When power fails, a sprung steel pin drops beside the motor shaft of each robot joint and must catch something that holds the shaft. That something is your part.

The shaft is 14 mm. The pin is 3 mm across and stands 16 mm from the shaft's axis. Two 22 mm friction washers, which turn with the shaft, press on your part from both sides. It must slip between them at up to 0.4 N m, so that a stop at full speed spares the reducer. The reducer is 100 to 1, and the joint may turn 1 degree at most before the pin catches. Posts round the shaft leave a free circle of 33.4 mm. Between the motor's end face and the bracket above there is 3.5 mm. It runs dry. Six joints a robot make 360 pieces a year.

The part is a flat star, laser-cut from 2 mm C45 and hardened, because the pin strikes its arms and the washers rub its faces.

The number of arms sets how far the joint turns before it is caught. At worst the pin lands on the edge of one arm, drops behind it and is caught only by the next, so the shaft turns by a whole pitch. With four arms that is 90 degrees, or 0.9 at the joint. Three arms would give 1.2, over the limit.

The tips reach 16.1 mm from the axis. They clear the posts by 0.6 mm and overlap the pin by 1.6 mm. At 0.4 N m the pin pushes with about 26 N, and the arm's root sees some 20 MPa.

The middle is a 23 mm disc, so the 22 mm washers bear on it all round. Its 14.2 mm bore turns freely on the shaft, and only friction drives it. It is tumbled, so that no burr scores the washers.

CAD program (FreeCAD, mm):

```python
"""Brake star."""

import math

import FreeCAD as App
import Part
from FreeCAD import Vector

SHAFT_END = 14
STAR_TIP, STAR_ROOT, STAR_T, STAR_ARMS = 16.1, 11.5, 2, 4
BRAKE_ANGLE = 120


def polar(radius, angle):
    return Vector(radius * math.cos(angle), radius * math.sin(angle), 0)


def make_brake_star():
    """Held by friction between two washers, so that it slips when the pin stops it at speed."""
    # half the angle that an arm, 4 wide, takes at its tip and at its root
    tip = math.asin(4 / 2 / STAR_TIP)
    root = math.asin(4 / 2 / STAR_ROOT)
    step = 2 * math.pi / STAR_ARMS

    edges = []
    for i in range(STAR_ARMS):
        a = math.radians(BRAKE_ANGLE + 180 / STAR_ARMS) + i * step
        p1 = polar(STAR_ROOT, a - root)
        p2 = polar(STAR_TIP, a - tip)
        p3 = polar(STAR_TIP, a + tip)
        p4 = polar(STAR_ROOT, a + root)
        p5 = polar(STAR_ROOT, a + step - root)
        edges += [
            Part.LineSegment(p1, p2).toShape(),
            Part.Arc(p2, polar(STAR_TIP, a), p3).toShape(),
            Part.LineSegment(p3, p4).toShape(),
            Part.Arc(p4, polar(STAR_ROOT, a + step / 2), p5).toShape(),
        ]

    star = Part.Face(Part.Wire(edges)).extrude(Vector(0, 0, STAR_T))
    return star.cut(Part.makeCylinder(SHAFT_END / 2 + 0.1, STAR_T + 2, Vector(0, 0, -1)))


result = make_brake_star()
Part.show(result)
```
